The inflatable door seal of a spin rinse dryer is a hollow FKM cover, open on its inside, and needs an inner ring that closes it and lets in gas at 1.4 bar. The ring sits on the 250 mm floor of a 10 mm wide channel, which it can only reach over a 279 mm lip, and draws gas from a radial 4 mm hole in the middle of that floor, free for 5.4 mm before a cross-drilling. The cover's flanks are 1 mm thick and 8 mm apart, the front one reaching in to 250 mm diameter and the rear one to 257 mm, while its folded crown hangs down to 267 mm; 200 rings a year must hold gas at 60 °C, wetted by pure water and dilute peroxide, without shedding particles.

To reach its seat the ring must stretch from 250 to 279 mm, by 12 %, so it has to be rubber. I mould it in FKM like the cover, so that the two can be vulcanised together.

The body is 8 mm wide, to fill the space between the flanks, and 7 mm high. Its top, at 264 mm diameter, leaves 1.5 mm under the fold for the gas to spread. A shoulder of 257 mm diameter on the rear side meets the end of the shorter flank and centres the cover.

The seams are 7 mm long in front and 3.5 mm behind. If they alone held the cover, the gas would pull with 0.14 × 8 = 1.1 N per mm of length, half of it on each flank. That is 0.16 MPa of shear in the rear seam and 0.08 MPa in the front one. The channel's walls stand higher than the seams and back them, so they aren't peeled.

A 4.4 mm nipple is squeezed into the 4 mm hole and seals there. It is 5 mm long, so it ends just before the cross-drilling, and its 2 mm bore runs on through the ring.

The model, in FreeCAD:

```python
"""Seal root. Its shoulder centres the cover, between whose flanks it is vulcanised in a flat hot press. Both seams lie deep in the window's channel, whose walls back them, so they are never peeled.
Its nipple, along x, is squeezed into the window's feed hole"""

import FreeCAD as App
import Part
from FreeCAD import Vector

SEAL_ROOT_D = 250
SEAL_SPAN = (32, 42)
SEAL_WALL = 1
SEAL_NIPPLE = (4.4, 2, 5)
SEAL_W, SEAL_ROOT_H, SEAL_SHOULDER_D = SEAL_SPAN[1] - SEAL_SPAN[0], 7, 257

PLUS_X = Vector(1, 0, 0)

d, bore, length = SEAL_NIPPLE
tip = Vector(SEAL_ROOT_D / 2 - length, 0, 0)

root_w = SEAL_W - 2 * SEAL_WALL
part = Part.makeCylinder(SEAL_ROOT_D / 2 + SEAL_ROOT_H, root_w, Vector(0, 0, -root_w / 2))
part = part.fuse(Part.makeCylinder(SEAL_SHOULDER_D / 2, SEAL_W / 2, Vector(0, 0, -SEAL_W / 2)))
part = part.cut(Part.makeCylinder(SEAL_ROOT_D / 2, 2 * SEAL_W, Vector(0, 0, -SEAL_W)))
part = part.fuse(Part.makeCylinder(d / 2, length + 1, tip, PLUS_X)).removeSplitter()
part = part.cut(Part.makeCylinder(bore / 2, length + SEAL_ROOT_H + 1, tip, PLUS_X))

result = part
Part.show(result)
```
